A classroom rover needs a top plate, 1,000 a year, that joins its two sides and carries 4 N of bare circuit boards and cells in dry rooms. Measured from its middle, with x across and y toward the rear, M3 screws go down into eight nuts at x ±33 and ±54.8, y ±28, each up to 0.3 mm off place and with up to 60 N in a knock; a driver board has M3 holes on a 37 mm square centred at y -32; an M3 bolt holds a sensor mast at y -93.5; and plugs snap into round-ended openings of 18 x 8 mm, long side along y, at x ±45.5, in panels up to 3.3 mm thick. A micro servo (23 x 12.5 mm opening, M2 screws 28 mm apart) goes in crosswise at y -82, a 12 mm switch at x -40, y -77, and the side plates below, which reach x ±63.8, should be covered.

A knock is the worst load: 60 N at an outer screw, 21.8 mm from the inner one, gives 1,310 N mm, or about 25 MPa over a 35 mm wide strip of 3 mm plate. Cast acrylic bears that, and keeps bare boards from shorting. A laser cuts every opening in one pass without tooling, which suits 1,000 a year. Nominal 3 mm sheet may come 10% thick and still take the plugs.

The plate is 128 mm wide, 0.2 mm past the side plates on each edge, and 196 mm long, which leaves 2.8 mm of material in front of the mast's bolt hole. Its corners have a 3 mm radius. The eight side screws get 3.6 mm holes, whose 0.3 mm all round takes up the nuts' error; the board's holes are 3.4 mm. The servo's opening has M2 holes beside it. A lead slot, a second servo opening and more 3.4 mm holes are left for the user. Acrylic cracks from square inside corners, so that slot and both servo openings have corners of 0.5 mm radius.

CAD program (CadQuery, mm):

```python
"""Deck."""

import cadquery as cq

SHEET = 3  # cast acrylic
M3_FREE = 3.4
M3_LOOSE = 3.6
DECK_L, DECK_W, DECK_R = 196, 128, 3
STATIONS = (-28, 28)  # y of the side screws
DECK_HOLE = M3_FREE
CORNER_PITCH = (116, 182)
DRIVER_PITCH, DRIVER_Y = 37, -32  # L298N driver board
REAR_HOLES = ((-10, 52), (10, 52), (-34, 60), (34, 60), (0, 91))
SERVO_SLOT = (23, 12.5)  # SG90 micro servo
BAY_X, BAY_Y = 40, -77  # corner servo slot and switch hole
PAN_Y = -82  # servo slot under the mast's foot
SLOT_R = 0.5  # acrylic cracks from a sharp inside corner
SERVO_PITCH, SERVO_HOLE = 28, 2.2  # M2 screws through the SG90's flange
HOLDER_PITCH = 37  # a servo holder's screws, beside the foot
SWITCH_D = 12.5
LEAD_SLOT, LEAD_SLOT_Y = (10, 3.5), -66
CABLE_SLOT, CABLE_SLOT_X = (18, 8), 45.5
MAST_Y = -93.5
CLINCH_AT = 6
BOX_T = 18.8
ARM_INSIDE = 39
ARM_X = (ARM_INSIDE, ARM_INSIDE + SHEET + BOX_T)
SIDES = {"left": 1, "right": -1}
DECK_SCREWS = [(side * (x - CLINCH_AT), y) for side in SIDES.values() for x in ARM_X for y in STATIONS]


def rounded_plate(width, length, radius):
    return (
        cq.Workplane("XY")
        .box(width, length, SHEET, centered=(True, True, False))
        .edges("|Z")
        .fillet(radius)
    )


deck = (
    rounded_plate(DECK_W, DECK_L, DECK_R)
    .faces(">Z")
    .workplane(origin=(0, 0, SHEET))
    .pushPoints(DECK_SCREWS)
    .hole(M3_LOOSE)
    .pushPoints([(0, MAST_Y)])
    .hole(M3_FREE)
    .rarray(*CORNER_PITCH, 2, 2)
    .hole(DECK_HOLE)
    .pushPoints(REAR_HOLES)
    .hole(DECK_HOLE)
    .pushPoints([(-BAY_X, BAY_Y)])
    .hole(SWITCH_D)
    .pushPoints([(-CABLE_SLOT_X, 0), (CABLE_SLOT_X, 0)])
    .slot2D(*CABLE_SLOT, angle=90)
    .cutThruAll()
)

deck = (
    deck.faces(">Z")
    .workplane(origin=(0, DRIVER_Y, SHEET))
    .rarray(DRIVER_PITCH, DRIVER_PITCH, 2, 2)
    .hole(DECK_HOLE)
)

for pitch, hole in ((SERVO_PITCH, SERVO_HOLE), (HOLDER_PITCH, DECK_HOLE)):
    deck = (
        deck.faces(">Z")
        .workplane(origin=(0, PAN_Y, SHEET))
        .pushPoints([(-pitch / 2, 0), (pitch / 2, 0)])
        .hole(hole)
    )

servo_slot = rounded_plate(*SERVO_SLOT, SLOT_R)
lead_slot = rounded_plate(*LEAD_SLOT, SLOT_R)

result = (
    deck.cut(servo_slot.rotate((0, 0, 0), (0, 0, 1), 90).translate((BAY_X, BAY_Y, 0)))
    .cut(servo_slot.translate((0, PAN_Y, 0)))
    .cut(lead_slot.translate((0, LEAD_SLOT_Y, 0)))
)
```
